- Sits under the seam where a plug-on module butts against a robot's main board, and joins the two.
- Both boards are 1.6 mm thick. Datum: the middle of the seam, on the boards' underside.
- Three M2 × 5 bolts come down in the seam at 5 mm pitch and must find threads. They carry plus, signal and ground, so they may not touch each other.
- Each board has three 1.5 mm holes, 3 mm from the seam, in line with the bolts.
- It should stay on the main board when the module is off, yet let the module go freely.
- On the module's side a sliding bumper comes to 4.6 mm from the seam, and beyond 7.95 mm to either side of the middle bolt to 1.8 mm.
- Pupils change modules often. 20,000 a year.

Frequent changes would wear out threads in plastic, so three bores of 3 mm take brass inserts. The block is 4 mm high, as long as the inserts, and the bolts reach 3.4 mm into them. The brass bears straight on both boards, so no plastic creeps under the bolts' load. ABS between the bores, 2 mm thick, keeps the three lines apart.

The two rows of pegs differ on purpose. Those for the main board are hexagonal, 1.6 mm over the corners, and crush into the 1.5 mm holes. Those for the module are round, 1.3 mm, and only locate it. All are 1.5 mm high, just below the boards' top.

In plan the block is 8.4 × 16.4 mm. Its face stays 0.4 mm clear of the bumper, and the corners are cut off to clear the parts that come nearer at the sides. It draws straight, with 0.6° of draft.

The model, in build123d:

```python
"""Connector block. Its brass inserts bear straight on both boards, so that no plastic lies under the bolts' load."""

import math
from build123d import *

DRAFT = 0.6
BASE = (Align.CENTER, Align.CENTER, Align.MIN)
PORT_PITCH = 5
PORT_PINS = (-PORT_PITCH, 0, PORT_PITCH)
INSERT_D = 3  # a heat-set M2 insert, as long as the block is high
PEG_X = 3
PEG_D = 1.3
PEG_H = 1.5
PEG_CORNERS = 1.6  # the pegs in the main board are hexagonal, and their corners crush in its holes
BLOCK_PLAN = [(4.2, 5.7), (1.2, 8.2)]  # one quarter of the outline
BLOCK_H = 4
BLOCK_ROOF = 1.3


def shape(points):
    turn = sum(a[0] * b[1] - a[1] * b[0] for a, b in zip(points, [*points[1:], points[0]]))
    with BuildSketch() as plan:
        Polygon(*(points if turn > 0 else points[::-1]), align=None)
    return plan.sketch


def both_sides(half):
    """An outline from its half at +y."""
    return [*half, *((x, -y) for x, y in reversed(half))]


def prism(sketch, start, end, taper=0, plane=Plane.XY, mode=Mode.ADD):
    """Extrudes a sketch from one level of a plane to another, narrowing by the taper."""
    base, way = plane.offset(start), plane.z_dir * math.copysign(1, end - start)
    for face in (base * sketch).faces():
        with BuildPart() as feature:
            extrude(face, abs(end - start), dir=way)
            if taper:
                draft([f for f in feature.faces() if abs(f.normal_at().dot(way)) < 0.5], Plane(base.origin, z_dir=way), taper)
        add(feature.part, mode=mode)


def at_level(edges, z, axis=Axis.Z):
    """The edges that lie wholly at one level."""
    ends = lambda e: [axis.direction.dot(e.position_at(t)) for t in (0, 0.5, 1)]
    return [e for e in edges if all(abs(v - z) < 0.01 for v in ends(e))]


def port_holes(x, y, inward):
    """Bolt places in the seam, and peg holes on the side that the board lies."""
    return [(x, y + dy) for dy in PORT_PINS], [(x + inward * PEG_X, y + dy) for dy in PORT_PINS]


height = BLOCK_H
bore = INSERT_D
core = None

quarter = [*BLOCK_PLAN, *((-x, y) for x, y in reversed(BLOCK_PLAN))]
with BuildPart() as block:
    prism(shape(both_sides(quarter)), 0, -height, DRAFT)
    with Locations(*port_holes(0, 0, -1)[1]):
        Cylinder(PEG_D / 2, PEG_H, align=BASE)
    with BuildSketch(), Locations(*port_holes(0, 0, 1)[1]):
        RegularPolygon(PEG_CORNERS / 2, 6)
    extrude(amount=PEG_H)
    chamfer(at_level(block.edges(), PEG_H), 0.3)
    for y in PORT_PINS if core else ():
        prism(Pos(0, y) * core, -height, -BLOCK_ROOF, DRAFT, mode=Mode.SUBTRACT)
    with Locations(*port_holes(0, 0, 0)[0]):
        Hole(bore / 2)

result = block.part
```
